This small part does two jobs behind the fibre port of an optical module: it holds two guide pins in the ferrule, and it screens the opening through which a ribbon enters the port, against radio noise up to 26 GHz.

Datum: the port's axis, at the ferrule's back face, which is 7.0 × 3.0. The pins lie at ±2.3 across. Behind the ferrule each has a neck 0.4 in diameter and 0.35 long, then a 0.7 head. The ribbon, 3.1 × 0.3, runs out on the axis. Pins and ribbon are already in place when this part goes on.

The housing's floor is 3.65 below the axis and takes a bed of conductive epoxy, which must earth the part. The roof is 2.0 above; the room is 13 wide. The opening to screen lies 1.6 behind the ferrule's back face and is 3.7 wide, from 0.6 below the axis to the roof. 200,000 a year.

Since the pins and the ribbon are already there, the part has to slide on from the side. That makes it a flat plate with three open slots. I stamp it from 304 strip, 0.3 thick, which fits the 0.35 necks.

The pin slots are 0.45 wide and end on the necks, so the 0.7 heads cannot pull through. At 1.5 thicknesses their punches are still sturdy. The ribbon's slot is 3.2 wide. Only 0.475 mm of steel stands between it and each pin slot, so the pin slots are pierced at one station and the ribbon's at the next.

The plate is 11.0 wide and 5.3 high. Its ribbon slot still leaves a way through, 3.2 wide, in front of the 3.7 opening. Noise can also pass round the plate, which stands 1.3 clear of the opening: the gap under the roof is 11.0 long, and half a wave at 26 GHz is only 5.8. So the plate as drawn misses the need to screen up to 26 GHz. The gaps at its sides must be filled with conductive epoxy up to its top edge, and a strip of soft conductive foam, 0.4 thick, must be stuck across the roof, where the plate presses it to half. The widest way left is then the ribbon's 3.2, less than half a wave, and the screening must still be tested. The plate ends 0.15 above the housing's floor, in the conductive epoxy, and 0.2 below the roof. The slots open toward the roof, so the edge in the epoxy is unbroken.

The part in CadQuery (millimetres):

```python
"""Shield plate. Origin: on the port's axis, 0.3 behind the ferrule's back face; +z points to the ferrule, +y down to the housing's floor."""

import cadquery as cq

PIN_PITCH = 4.6
PIN_NECK = 0.4
RIBBON = (3.1, 0.3)
SHIELD, SHIELD_RISE = (11.0, 5.3, 0.3), 1.8


def shield_slots():
    """x, width and depth past the axis of the slots for the pins' necks and the ribbon."""
    return [(x, PIN_NECK + 0.05, PIN_NECK / 2) for x in (PIN_PITCH / 2, -PIN_PITCH / 2)] + [(0, RIBBON[0] + 0.1, 0.4)]


plate = (
    cq.Workplane("XY")
    .box(*SHIELD, centered=(True, True, False))
    .edges("|Z")
    .fillet(0.4)
    .translate((0, SHIELD[1] / 2 - SHIELD_RISE, 0))
)
for x, width, depth in shield_slots():
    slot = (
        cq.Workplane("XY")
        .box(width, SHIELD[1], SHIELD[2], centered=(True, True, False))
        .edges("|Z")
        .fillet(0.2)
        .translate((x, depth - SHIELD[1] / 2, 0))
    )
    plate = plate.cut(slot)

result = plate
```
